This trim closes the left flank of a street sweeper between its belt rail and the body above. Lengths count forward from the rear axle, widths from the centreline, heights from the rail's top face. The chassis runs from -437 to 978; a 2 mm trim closes each end, its outer face flush with the chassis. The flank's face stands 550 out; the body's underside begins about 470 out near the door, at height 74, and its edge draws in to about 433 at the rear end and 461 at the front.

A door fills -138.5 to 704.5, with its lower edge at height 19, and swings outward and down. Its hinge feet stand on the sill and are screwed through it at -2, 42, 523 and 567; two brackets are screwed at -297 and 924. All six are M6, 524 out. The same brackets offer M6 threads behind the flank at -327 and 954, height 21. It sees rain and hands, and carries nothing but the hinge feet clamped on it; 300 a year.

A long, thin cover that carries little suits bent sheet: 2 mm S235, laser cut and powder coated. The section has four faces. A 36 mm foot lies on the rail, an upright forms the flank, a slope runs inward to the body, and a level lip along the slope's upper edge reaches under it. The lip stays about 2 mm below the body's underside, so the two need not match exactly. Towards the ends the slope alone would fall short of the body, whose edge draws in: the gap would be about 43 mm wide at the rear end and 15 mm at the front. So the lip widens from 11 mm at the door to 48 mm at the rear end and 20 mm at the front, and reaches at least 5 mm under the body. The rear lip doesn't taper straight: at -375 a pillar under the body stands with its face 439 out, so there the lip is 30 mm wide, which clears the pillar by about 6 mm and still reaches 8 mm under the body. At 890 another pillar has its face 455 out; there the front lip is 14 mm wide, and clears it by as much.

Length is 1,410 mm, 2.5 mm short of the chassis at each end, which clears the end trims by 0.5 mm. The door's opening is cut out of lip, slope and upright with 3 mm clearance below the door and at each end. There the upright is only 16 mm high, but the foot runs on unbroken and keeps the piece in one length. Slope and lip remain as two separate flanges, 293 and 268 mm long.

Six 6.6 mm holes in the foot take the hinge and bracket screws, so the hinges clamp the sill and it needs few fixings of its own. Two more in the upright hold it to the brackets. The visible bend between upright and slope has a 7 mm inside radius, the other two 2 mm.

CAD program (FreeCAD, mm):

```python
"""Left sill. X runs forward from the rear axle, Y to the left from the centreline, Z up from the ground; the rail's top face is at Z = 474."""

import math
import FreeCAD as App
import Part
from FreeCAD import Vector


def both(half):
    return -half, half


CLEAR = {3: 3.4, 4: 4.5, 5: 5.5, 6: 6.6, 8: 9, 10: 11, 12: 13.5}
BAND_Y, SILL_Z, WAIST_Y, WAIST_Z = 550, 517, 470, 548  # the sill's band, and its slope up to the waist
DOOR_X, DOOR_Z, DOOR_GAP = (-140, 706), 493, 3
BRACKET_PITCH = 30
REAR_X = -437
FRONT_X = 978
BELT_Z = (394, 474)
SILL_SCREWS = [(-327, 495), (954, 495)]
HINGE_X = (20, 545)
RAIL_SCREW_Y = 524
LIP = [(REAR_X + 2.5, 48), (-375, 30), (DOOR_X[0], 11), (DOOR_X[1], 11), (890, 14), (FRONT_X - 2.5, 20)]  # X, and the lip's width there: it follows the body's edge, and clears the pillars at -375 and 890


def outline(points, x):
    """A polygon of (Y, Z, radius) across the X axis; the third number rounds that corner."""
    corners = [Vector(x, p[0], p[1]) for p in points]
    ends, edges = [], []
    for k, here in enumerate(corners):
        r = points[k][2]
        if not r:
            ends.append([here])
            continue
        back = (corners[k - 1] - here).normalize()
        on = (corners[(k + 1) % len(corners)] - here).normalize()
        half = back.getAngle(on) / 2
        reach = r / math.tan(half)
        middle = here + (back + on).normalize() * (r * (1 / math.sin(half) - 1))
        ends.append([here + back * reach, middle, here + on * reach])
    for a, b in zip(ends, ends[1:] + ends[:1]):
        if len(a) > 1:
            edges.append(Part.Arc(*a).toShape())
        edges.append(Part.LineSegment(a[-1], b[0]).toShape())
    return Part.Face(Part.Wire(edges))


def strip(points, t, x):
    """The section of a bent sheet: one face runs through the points, the metal lies to their left, and every bend turns left. A third number is that bend's inside radius."""
    corners = [Vector(0, p[0], p[1]) for p in points]
    lefts = [Vector(0, a.z - b.z, b.y - a.y).normalize() for a, b in zip(corners, corners[1:])]
    near, far = [], []
    for k, here in enumerate(corners):
        a, b = lefts[max(k - 1, 0)], lefts[min(k, len(lefts) - 1)]
        r = points[k][2] if len(points[k]) > 2 else t
        radii = (r + t, r) if 0 < k < len(corners) - 1 else (0, 0)
        other = here + (a + b) * (t / (1 + a.dot(b)))
        near.append((here.y, here.z, radii[0]))
        far.append((other.y, other.z, radii[1]))
    return outline(near + far[::-1], x)


def bracket_screws():
    return [(x - math.copysign(BRACKET_PITCH, x), RAIL_SCREW_Y) for x, _ in SILL_SCREWS]


def hinge_screws():
    return [(x + d, RAIL_SCREW_Y) for x in HINGE_X for d in both(22)]


def sill():
    edge = BAND_Y - (BAND_Y - WAIST_Y) * 0.93  # where the slope ends and the level lip begins
    top = SILL_Z + (WAIST_Z - SILL_Z) * 0.93
    section = strip([(BAND_Y - 36, BELT_Z[1]), (BAND_Y, BELT_Z[1]), (BAND_Y, SILL_Z, 7), (edge, top), (edge - 50, top)], 2, REAR_X + 2.5)
    body = section.extrude(Vector(FRONT_X - REAR_X - 5, 0, 0))

    # trims the lip to its widths
    points = [(x, edge - wide) for x, wide in LIP] + [(LIP[-1][0], 400), (LIP[0][0], 400)]
    trim = Part.Face(Part.makePolygon([Vector(x, y, SILL_Z) for x, y in points + points[:1]]))
    body = body.cut(trim.extrude(Vector(0, 0, WAIST_Z - SILL_Z)))

    # the door opening, with its lower corners rounded
    low = DOOR_Z - DOOR_GAP
    door = Part.makeBox(DOOR_X[1] - DOOR_X[0] + DOOR_GAP, 200, 600 - low, Vector(DOOR_X[0] - DOOR_GAP / 2, 400, low))
    corners = [e for e in door.Edges if e.BoundBox.YLength > 199 and abs(e.CenterOfMass.z - low) < 0.01]
    body = body.cut(door.makeFillet(3, corners))

    for x, y in bracket_screws() + hinge_screws():
        body = body.cut(Part.makeCylinder(CLEAR[6] / 2, 10, Vector(x, y, 470)))
    for x, z in SILL_SCREWS:
        body = body.cut(Part.makeCylinder(CLEAR[6] / 2, 20, Vector(x, 540, z), Vector(0, 1, 0)))
    return body.removeSplitter()


result = sill()
Part.show(result)
```
